1,080,000 of these sheets are needed a year, 360 for each servo motor. Stacked, they form the inner part of the stator and lead the magnetic flux from rotor to yoke. Dimensions are from the motor's axis.

- Rotor: 92.5 across, with an air gap of 0.7 to 0.8.
- Layer: 0.5 thick, like the yoke's.
- Coils: twelve, 30 degrees apart, pre-wound on bobbins that are pushed inward. A bobbin's passage is 14.3 wide at its narrowest, and its foot stops at radius 50.5.
- Yoke: a ring slid on along the axis while hot. Its inner flats lie at 71.85, each with a groove 9.07 wide at the mouth and 3 deep, narrowing outward by 20 degrees a side. Teeth, yoke and coils are then impregnated with resin as one.
- Flux alternates at up to 200 Hz.
- Peak torque of 111 N m gives about 200 N sideways on each full-length tooth.
- Up to 140 °C.

Twelve separate teeth would mean twelve times as many pieces and a bore made of loose parts. I leave the teeth joined at the bore by bridges 1.1 mm thick, so one sheet is one star. The bridges let some flux leak between teeth, so they are kept thin.

The bore is 94 mm, for an air gap of 0.75 mm. Each tooth widens toward it, then runs parallel at 14 mm from radius 50.4 to 71.8, so a bobbin slides on with 0.15 mm at each flank.

The outer end has a key 9 mm wide and 3 mm high, tapered by 20 degrees a side. Its faces stand 0.05 mm from the yoke's when cold, and the resin fills this play, so the tooth doesn't rock under the sideways force. Because it tapers and has no barbs, a heated yoke moves away from every face and slides on freely.

At over a million a year the sheet is stamped. A compound die cuts bore and outline in one stroke, which keeps them concentric.

The model, in FreeCAD:

```python
"""Tooth lamination."""

import math
import FreeCAD as App
import Part
from FreeCAD import Vector

SLOTS = 12
SHEET = 0.5
STATOR_BORE = 94
TOOTH_W, BRIDGE, BRIDGE_ANGLE, SHOE_TOP, TOOTH_TOP = 14, 1.1, 2.5, 50.4, 71.8
TOOTH_KEY_W = 9
TOOTH_KEY_H = 3
TOOTH_KEY_TAPER = 20


def polar(r, degrees):
    return r * math.cos(math.radians(degrees)), r * math.sin(math.radians(degrees))


def turned(points, degrees):
    c, s = polar(1, degrees)
    return [(x * c - y * s, x * s + y * c) for x, y in points]


def lean(depth, degrees):
    return depth * math.tan(math.radians(degrees))


def tooth_key_points(play=0):
    """The key at a tooth's outer end, along +x, from its shoulder on the -y side round to the other. It tapers, so a yoke that is heated opens on every face."""
    w = TOOTH_KEY_W / 2 + play * math.tan(math.radians(45 - TOOTH_KEY_TAPER / 2))
    half = [(TOOTH_TOP + play, w), (TOOTH_TOP + TOOTH_KEY_H + play, w - lean(TOOTH_KEY_H, TOOTH_KEY_TAPER))]
    return [(x, -y) for x, y in half] + half[::-1]


def tooth_star_points():
    flank = [polar(STATOR_BORE / 2 + BRIDGE, (360 / SLOTS - BRIDGE_ANGLE) / 2), (SHOE_TOP, TOOTH_W / 2), (TOOTH_TOP, TOOTH_W / 2)]
    tooth = [(x, -y) for x, y in flank] + tooth_key_points() + flank[::-1]
    return [p for k in range(SLOTS) for p in turned(tooth, 360 / SLOTS * k)]


points = [Vector(x, y, 0) for x, y in tooth_star_points()]
star = Part.Face(Part.makePolygon(points + points[:1]))
lamination = star.extrude(Vector(0, 0, SHEET))
lamination = lamination.cut(Part.makeCylinder(STATOR_BORE / 2, SHEET))

result = lamination
Part.show(result)
```
